Please design the rear cross wall of a scissor lift's base. It joins two side plates, seats the lowered deck's buffers, and lets hydraulic and electric lines through to a console behind.

Datum: middle of the machine (x), the wall's outer face (y = 0, rearward positive), ground (z). The side plates' inner faces are at x = ±353 and their tops at z = 655.

Four rubber buffers, 50 mm across and 30 mm high with M10 studs, stand at x = ±65 and ±160, y = −28, with their tops at z = 700. An M18 proximity switch stands between them at x = 0. Landing puts 7 kN on the buffers together.

Lines cross at z = 595: M20 glands at x = ±20, an M14 union at 105, an M22 union at −140. Cylinders, with the valves on them, need free space in front of the wall from |x| = 202 outward. Outdoor use; 40 a year.

A wall with a lip does both jobs: the upright part spans the side plates, and the lip folded forward at its top is the buffers' seat. One laser-cut piece of 5 mm S235 with one bend replaces a welded bracket for each buffer.

The lip's top lies at z = 670, so the 30 mm buffers end at 700. It is 55 mm deep, so the 50 mm buffers fit, with their rear edges over the bend. At 7 kN the bend sees 7,000 × 25.5 / (400 × 5² / 6) = 107 MPa, with the lever taken to the middle of the upright sheet.

The lip and the high part of the wall are only 400 mm wide, which keeps them clear of the cylinders and, by 2 mm, of their valves. Outside that, the wall drops to a shoulder at z = 642 and runs on to both side plates, where it is welded.

Holes for glands and unions are 0.5 mm over their threads. The studs pass through 11 mm holes, and their nuts are reached from below the lip.

The part in FreeCAD (millimetres):

```python
"""Base end."""

import math
import FreeCAD as App
import Part
from FreeCAD import Vector

SIDES = (-1, 1)
BEND = 1.25  # inside radius of all brake bends, in thicknesses
CLEAR = {3: 3.2, 5: 5.5, 6: 6.6, 8: 9, 10: 11, 12: 13.5, 16: 17.5}  # clearance holes
SHIM = 3
TUB_X = 350
WAY_Z = 595
WAY_GLAND_X = 20
UNIONS = {"pressure": (14, 19, 105), "tank": (22, 27, -140)}  # elbow bulkhead unions 8L and 15L to ISO 8434-1 in this wall: thread, flats and x
CHEEK_IN = TUB_X + SHIM
END_T = 5
END_LOW = 556
END_SHOULDER = 642
END_TOP = 670
END_LIPS = (38, 55)
END_LIP_X = 200
BUFFER_STUD = (10, 28)
BUFFER_XS = (-160, -65, 65, 160)
BUFFER_BACK = 28
SWITCH_D = 18


def drill(part, d, depth, way, *points):
    """Holes in the part in hand, from points along way."""
    return part.cut([Part.makeCylinder(d / 2, depth, Vector(*p), Vector(*way)) for p in points])


def gland_hole(thread):
    return thread + 0.5


def base_wall(top, lip):
    """Its outer face lies on y = 0, and its lip points to -y."""
    inner = BEND * END_T
    outer = inner + END_T
    y, z = -outer, top - outer  # centre of the bend
    c = math.sqrt(0.5)

    def at(v, w):
        return Vector(-END_LIP_X, v, w)

    section = Part.Wire([
        Part.LineSegment(at(0, END_LOW), at(0, z)).toShape(),
        Part.Arc(at(0, z), at(y + outer * c, z + outer * c), at(y, top)).toShape(),
        Part.LineSegment(at(y, top), at(-lip, top)).toShape(),
        Part.LineSegment(at(-lip, top), at(-lip, top - END_T)).toShape(),
        Part.LineSegment(at(-lip, top - END_T), at(y, top - END_T)).toShape(),
        Part.Arc(at(y, top - END_T), at(y + inner * c, z + inner * c), at(-END_T, z)).toShape(),
        Part.LineSegment(at(-END_T, z), at(-END_T, END_LOW)).toShape(),
        Part.LineSegment(at(-END_T, END_LOW), at(0, END_LOW)).toShape(),
    ])
    wall = Part.Face(section).extrude(Vector(2 * END_LIP_X, 0, 0))
    plate = Part.makeBox(2 * CHEEK_IN, END_T, END_SHOULDER - END_LOW, Vector(-CHEEK_IN, -END_T, END_LOW))
    return wall.fuse(plate).removeSplitter()


def make_base_end():
    end = base_wall(END_TOP, END_LIPS[1])
    end = drill(end, CLEAR[BUFFER_STUD[0]], END_T, (0, 0, -1), *[(x, -BUFFER_BACK, END_TOP) for x in BUFFER_XS])
    end = drill(end, SWITCH_D + 0.5, END_T, (0, 0, -1), (0, -BUFFER_BACK, END_TOP))
    end = drill(end, gland_hole(20), END_T, (0, -1, 0), *[(s * WAY_GLAND_X, 0, WAY_Z) for s in SIDES])
    for thread, _, x in UNIONS.values():
        end = drill(end, gland_hole(thread), END_T, (0, -1, 0), (x, 0, WAY_Z))
    return end


result = make_base_end()
Part.show(result)
```
